The shoulder casting of a bench robot has an opening in its sloping roof, through which we reach the wiring. It needs a lid: 400 a year, off-white, to match the painted casting.

Take the rim's face as datum. Its outline is 101 mm long and 70 mm wide, with straight sides, a rear end curved to 63 mm radius and rounded corners. The rim is 4.5 mm wide; inside it a wall goes straight down 8.5 mm, and may be grooved or drilled through from outside.

Cheeks of the casting rise beside the long sides, 1 mm away. When the upper arm leans back it passes over the front end, so stay below 10 mm there. Cables at 200 V run underneath. The top should be plain, and the lid must come off for service without damage.

A plain top rules out screws from above, so the lid is held at its edge. On one long side two tabs hang inside the rim. Each has a 4 mm hole for an M3 heat-set insert and takes a screw through the casting. Across from them, and at the front end, snap hooks 8 mm wide and 1.3 mm thick catch in grooves of the wall. With two screws out, the lid is lifted at its rear end and tilts off. Square catches would prevent that: they reach 0.5 mm into their grooves and the lip's play lets the lid move aside by 0.3 mm at most, so at least 0.2 mm would stay caught, and tilting the lid over one hook pulls the other against its groove. The catches' upper faces therefore slope at 45°, with the tips 6.6 mm below the rim's face; at a friction of 0.3 each hook lets go at about 33 N.

Between tabs and hooks a short lip, 2.5 mm deep with 0.3 mm of play, centres the lid in the opening.

I mould it in ABS of grade V0, since live cables lie below. Hooks, tabs and a matching surface come out of one shot, which 400 a year justifies. The flange is 2 mm thick, and a crown with sloping sides stiffens it. It stands 6.5 mm high in all, under the 10 mm limit. The flange's edge has 1.2° of draft.

The part in CadQuery (millimetres):

```python
"""Roof cover."""

from math import acos, atan2, cos, dist, pi, radians, sin, sqrt, tan
import cadquery as cq

DRAFT = tan(radians(1.2))
LIP_SEAT, LIP_PLAY, LIP_WALL = 4.5, 0.3, 1.8
TAB_WALL, TAB_DEPTH, TAB_WIDTH, TAB_SCREW = 3.9, 8, 10, 4.2
HOOK_W = 8
HOOK_T = 1.3
HOOK_SLIT = 1.5
HOOK_BARB = 0.5
HOOK_CATCH = 6
HOOK_PLAY = 0.1
CHEEK_IN = 36


def flipped(c):
    return c[0], -c[1], c[2]


ROOF_REAR, ROOF_HALF, ROOF_CORNER_R, ROOF_END, ROOF_END_R = (-9, 0, 63), CHEEK_IN - 1, 13, 29, 16
ROOF_CORNER_Y = ROOF_CORNER_R - ROOF_HALF
ROOF_CORNER = (ROOF_REAR[0] - sqrt((ROOF_REAR[2] - ROOF_CORNER_R) ** 2 - ROOF_CORNER_Y**2), ROOF_CORNER_Y, ROOF_CORNER_R)
ROOF_FRONT = (ROOF_END - ROOF_END_R, ROOF_END_R - ROOF_HALF, ROOF_END_R)
ROOF_LINE = [ROOF_REAR, ROOF_CORNER, ROOF_FRONT, flipped(ROOF_FRONT), flipped(ROOF_CORNER)]
WALL, FLANGE, RISE, SLOPE, EDGE, LIP = 2, 5, 4.5, 2.5, 1.5, 2.5
TABS = [(x, ROOF_HALF, 90) for x in (-50, -35)]  # x, y and the way outward
HOOKS = [(-46, LIP_SEAT - ROOF_HALF, -90), (ROOF_END - LIP_SEAT, 0, 0)]  # on the wall of the lip's seat


def drawn_round(circles, z, inset):
    """The outline drawn anticlockwise round circles (x, y, radius)."""
    rounds = [((x, y), r - inset) for x, y, r in circles]
    ways = [
        atan2(b[1] - a[1], b[0] - a[0]) - acos(round((ra - rb) / dist(a, b), 9))
        for (a, ra), (b, rb) in zip(rounds, rounds[1:] + rounds[:1])
    ]
    arcs = []
    for ((x, y), r), start, end in zip(rounds, ways[-1:] + ways, ways):
        turn = (end - start) % (2 * pi)
        arcs.append([(x + r * cos(start + turn * f), y + r * sin(start + turn * f)) for f in (0, 0.5, 1)])
    outline = cq.Workplane("XY", origin=(0, 0, z)).moveTo(*arcs[0][0])
    for arc, following in zip(arcs, arcs[1:] + arcs[:1]):
        outline = outline.threePointArc(arc[1], arc[2])
        if dist(following[0], arc[2]) > 1e-4:
            outline = outline.lineTo(*following[0])
    return outline.close().val()


def tapered(low, high):
    """The outline lofted between two (z, inset)."""
    return cq.Workplane(obj=cq.Solid.makeLoft([drawn_round(ROOF_LINE, *low), drawn_round(ROOF_LINE, *high)], True))


def placed(tool, x, y, way):
    """Turns a tool that looks along +x to look outward at x, y."""
    return tool.rotate((0, 0, 0), (0, 0, 1), way).translate((x, y, 0))


def hook(width):
    """A lead-in of 30 degrees and a catch that slopes at 45: about 19 N on and 33 N off, at 2.2% of strain.
    The slope lets the cover tilt off once its screws are out"""
    face, back, catch = -LIP_PLAY, -LIP_PLAY - HOOK_T, -HOOK_CATCH - HOOK_PLAY
    return (
        cq.Workplane("XZ")
        .polyline([(back, 0), (face, 0), (face, catch - face), (HOOK_BARB, catch - HOOK_BARB),
                   (face, -TAB_DEPTH), (back + 0.1, -TAB_DEPTH)])
        .close()
        .extrude(width / 2, both=True)
    )


def wedge(width, taper):
    """Hangs from the flange and gives the sides of a tab, hook or slit their draft."""
    top, bottom = width / 2, width / 2 - TAB_DEPTH * tan(radians(taper))
    return (
        cq.Workplane("YZ", origin=(-12, 0, 0))
        .polyline([(-top, 0), (-bottom, -TAB_DEPTH), (bottom, -TAB_DEPTH), (top, 0)])
        .close()
        .extrude(24)
    )


def cover_crown():
    crown = tapered((WALL, FLANGE), (WALL + RISE, FLANGE + SLOPE)).faces(">Z").edges().fillet(EDGE)
    return crown.union(tapered((0, 0), (WALL, WALL * DRAFT)))


def cover_lip(depth, thick):
    root = LIP_SEAT + LIP_PLAY
    lip = tapered((-depth, root + depth * DRAFT / 2), (0, root))
    return lip.cut(tapered((-depth, root + thick - depth * DRAFT / 2), (0, root + thick)))


def cover_room():
    inner = LIP_SEAT + LIP_PLAY + TAB_WALL + 0.1
    return tapered((0, inner), (RISE, inner + 1))


lip = cover_lip(LIP, LIP_WALL)
for at in HOOKS:
    lip = lip.cut(placed(wedge(HOOK_W + 2 * HOOK_SLIT, -3), *at))
    lip = lip.union(placed(hook(HOOK_W + 1).intersect(wedge(HOOK_W, 1)), *at))

first, second = [placed(wedge(TAB_WIDTH, 3), *at) for at in TABS]
tabs = cover_lip(TAB_DEPTH, TAB_WALL).intersect(first.union(second))

cover = tabs.union(lip).union(cover_crown()).cut(cover_room())

# for M3 heat-set inserts
inserts = (
    cq.Workplane("XZ", origin=(0, ROOF_HALF, -TAB_SCREW))
    .pushPoints([(x, 0) for x, _, _ in TABS])
    .circle(4 / 2)
    .extrude(LIP_SEAT + TAB_WALL + 1)
)

result = cover.cut(inserts)
```
